On a small robot, a gear motor turns an omni wheel through this part. The motor's own bearings must not carry the wheel. All distances run outward from the gearbox face.

- Motor shaft: 8 mm, with a flat that leaves 7 mm across. It ends at 20 mm, and the flat starts at 5 mm.
- Two 6801 bearings (12 x 21 x 5) in a fixed boss, at 5.5 to 10.5 and 15 to 20 mm. Their inner rings belong to this part.
- Four M3 cap screws on a 28 mm circle hold boss and motor. Their 5.5 mm heads lie at 20 mm and must be reached with the wheel off.
- Wheel: seats at 30 mm, 20 mm bore, six M4 screws on a 44 mm circle, in a recess 57 mm across.
- Load: 100 N at 45 mm out, and 3 N·m peak torque.
- Four a year.

The journal has to pass inside a 12 mm bearing and round an 8 mm shaft, which leaves a wall of barely 2 mm. I therefore use 7075-T6. At the outer bearing, 100 N x 27.5 mm on a 12/8.1 mm ring gives about 20 MPa.

- **Journal:** 12.01 mm, a light press in the inner rings. A 14.5 mm neck stops the outer bearing at 20 mm and touches only its inner ring; a circlip groove holds the inner bearing.
- **Bore:** D-shaped and 0.1 mm larger than the shaft, so it floats and takes only torque. Its first 2.5 mm are round, at 8.2 mm, to clear the shaft where it has no flat.
- **Flange:** 56 mm across and 6 mm thick, with six M4 threads and a 19.9 mm pilot for the wheel. Four 6.5 mm holes let the M3 screws through.

Journal, 8.2 mm mouth and a 6 mm through hole are turned in one chucking, so they run true. The D itself cannot be turned: its flat lies 3.05 mm from the axis, and an 8.1 mm round bore would cut it away. It is wire-cut from the 6 mm hole, with the journal set true within 0.02 mm, so that the bore still floats.

The part in CadQuery (millimetres):

```python
"""Wheel hub."""

import math
import cadquery as cq

MIDDLE = 4
JOURNAL_TIGHT = 0.01
CIRCLIP_GROOVE = 11.5
CIRCLIP_SLOT = 1.1
LEAD_IN = 0.4  # chamfer of shafts and seats
WHEEL_BORE = 20
WHEEL_PCD = 44
WHEEL_SCREWS = 6
GEARBOX_PCD = 28
MOTOR_SHAFT = 8
MOTOR_FLAT = 7
WHEEL_BEARING, WHEEL_BEARING_Z = (12, 21, 5), (5.5, 15)  # two 6801 carry the wheel; the gearbox only turns it
BOSS_H = 16
HUB_START, HUB_NECK, HUB_FLANGE_Z, HUB_FACE_Z, HUB_FLANGE_D, HUB_PILOT = 3, 14.5, 24, 30, 56, 3
HUB_PLAY, HUB_MOUTH, HUB_MOUTH_Z, HUB_DRILL, HUB_KEY_WAY = 0.1, 8.2, 5.5, 6, 6.5  # its D-shaped bore floats on the motor's shaft

HUB_SHOULDER = MIDDLE + BOSS_H
HUB_JOURNAL = WHEEL_BEARING[0] + JOURNAL_TIGHT
HUB_PILOT_D = WHEEL_BORE - 0.1

end = HUB_FACE_Z + HUB_PILOT
mouth = [
    (HUB_DRILL, HUB_MOUTH_Z + 0.3 * (HUB_MOUTH - HUB_DRILL)),
    (HUB_MOUTH, HUB_MOUTH_Z),
    (HUB_MOUTH, HUB_START + LEAD_IN),
    (HUB_MOUTH + 2 * LEAD_IN, HUB_START),
]
# Below the ring of a bearing
circlip_groove = [
    (HUB_JOURNAL, WHEEL_BEARING_Z[0] - CIRCLIP_SLOT),
    (CIRCLIP_GROOVE, WHEEL_BEARING_Z[0] - CIRCLIP_SLOT),
    (CIRCLIP_GROOVE, WHEEL_BEARING_Z[0]),
    (HUB_JOURNAL, WHEEL_BEARING_Z[0]),
]
inboard = [
    (HUB_JOURNAL - 2 * LEAD_IN, HUB_START),
    (HUB_JOURNAL, HUB_START + LEAD_IN),
    *circlip_groove,
    (HUB_JOURNAL, HUB_SHOULDER),
    (HUB_NECK, HUB_SHOULDER),
    (HUB_NECK, HUB_FLANGE_Z),
    (HUB_FLANGE_D, HUB_FLANGE_Z),
]
outboard = [
    (HUB_FLANGE_D, HUB_FACE_Z),
    (HUB_PILOT_D, HUB_FACE_Z),
    (HUB_PILOT_D, end - LEAD_IN),
    (HUB_PILOT_D - 2 * LEAD_IN, end),
    (HUB_DRILL, end),
]

# The outline of the turned piece, from (diameter, z) corners
hub = (
    cq.Workplane("XZ")
    .polyline([(d / 2, z) for d, z in [*mouth, *inboard, *outboard]])
    .close()
    .revolve(360, (0, 0), (0, 1))
)

# D-shaped bore
bore_r = (MOTOR_SHAFT + HUB_PLAY) / 2
flat_x = MOTOR_FLAT - (MOTOR_SHAFT - HUB_PLAY) / 2
flat_y = math.sqrt(bore_r**2 - flat_x**2)
bore = (
    cq.Workplane("XY")
    .moveTo(flat_x, flat_y)
    .threePointArc((-bore_r, 0), (flat_x, -flat_y))
    .close()
    .extrude(end)
)
hub = hub.cut(bore)

flange_t = HUB_FACE_Z - HUB_FLANGE_Z
wheel_holes = (
    cq.Workplane("XY", origin=(0, 0, HUB_FLANGE_Z))
    .polarArray(WHEEL_PCD / 2, 30, 360, WHEEL_SCREWS)
    .circle(4 / 2)
    .extrude(flange_t)
)
# the motor's screws pass through these
key_ways = (
    cq.Workplane("XY", origin=(0, 0, HUB_FLANGE_Z))
    .polarArray(GEARBOX_PCD / 2, 45, 360, 4)
    .circle(HUB_KEY_WAY / 2)
    .extrude(flange_t)
)

result = hub.cut(wheel_holes).cut(key_ways)
```
